The 4 mm plywood floor in a drone's nose spans 353 mm between a nose frame and an aluminium cross beam, and two of these parts, 28 mm either side of the centreline, have to stiffen it from below. Measured back from the nose frame's rear face, battery packs press on the floor over the first 166 mm and a camera hangs from it at 83 mm; in a 5.5 g landing that is up to 103 N and 40 N for each part, if the floor's edges take nothing. The frame is 4 mm thick and can take a tab between 5 and 15 mm below the floor, two 20 x 1.2 mm battery straps cross under the floor at 33 and 133 mm, the body's belly leaves about 27 mm of height, but only 19 mm are free over the last 18 mm, where the cross beam's lower leg reaches forward under the floor, and 80 are needed a year.

A strip on edge gives the most stiffness for its weight, so the rail is laser-cut from 4 mm plywood, 18 mm high, and bonded under the floor. If it carried its full share alone, the moment at the rear strap's notch, where 16 mm of height is left, would be about 7.2 N m, and 7,200 / 171 mm³ gives 42 MPa. Along its face grain birch plywood bears some 45 MPa in tension but only 30 MPa in compression, so alone the rail would be overloaded at the notch; it is cut with that grain lengthwise and relies on its bond to the floor. With a 45 mm wide strip of the floor as its flange, the section has 8,400 mm⁴ and its lower edge lies 16.9 mm from the neutral axis: 7,200 x 16.9 / 8,400 gives 14.5 MPa. The floor's edges are held too, so the real stress is lower still.

A 10 mm tab, 4 mm long, goes into the nose frame and sets the rail's height and position. The rear end stops 0.1 mm short of the cross beam's upright leg and lies 1 mm above its lower one.

The straps lie against the floor's underside, so the rail's top edge has two notches, 24 mm long and 2 mm deep. They leave the straps free to be pulled through, and 16 mm of height below them.

The model, in build123d:

```python
"""Floor rail, in the aircraft's coordinates: y runs aft, with the nose frame's rear face at y = -473, and the floor's underside is z = 253."""

from build123d import *

BOND = 0.1
PLY = 4
NOSE_FRAME_Y = -475
FRAME_Y = (-116, 146)
FLOOR_Z = 253
RAIL_TAB = (238, 248)
BEAM_WALL = 2
STRAP_Y = (-440, -340)
STRAP = (20, 1.2)
CUT = Mode.SUBTRACT


def about(middle, size):
    return middle - size / 2, middle + size / 2


(tip, front), back, low = about(NOSE_FRAME_Y, PLY), FRAME_Y[0] - PLY / 2 - BEAM_WALL - BOND, RAIL_TAB[0] - 3
with BuildPart() as rail:
    with BuildSketch(Plane.YZ):
        Polygon((tip, RAIL_TAB[0]), (front, RAIL_TAB[0]), (front, low), (back, low), (back, FLOOR_Z), (front, FLOOR_Z), (front, RAIL_TAB[1]),
                (tip, RAIL_TAB[1]), align=None)
        with Locations(*[(y, FLOOR_Z) for y in STRAP_Y]):
            Rectangle(STRAP[0] + 4, 4, mode=CUT)
    extrude(amount=PLY / 2, both=True)

result = rail.part
```
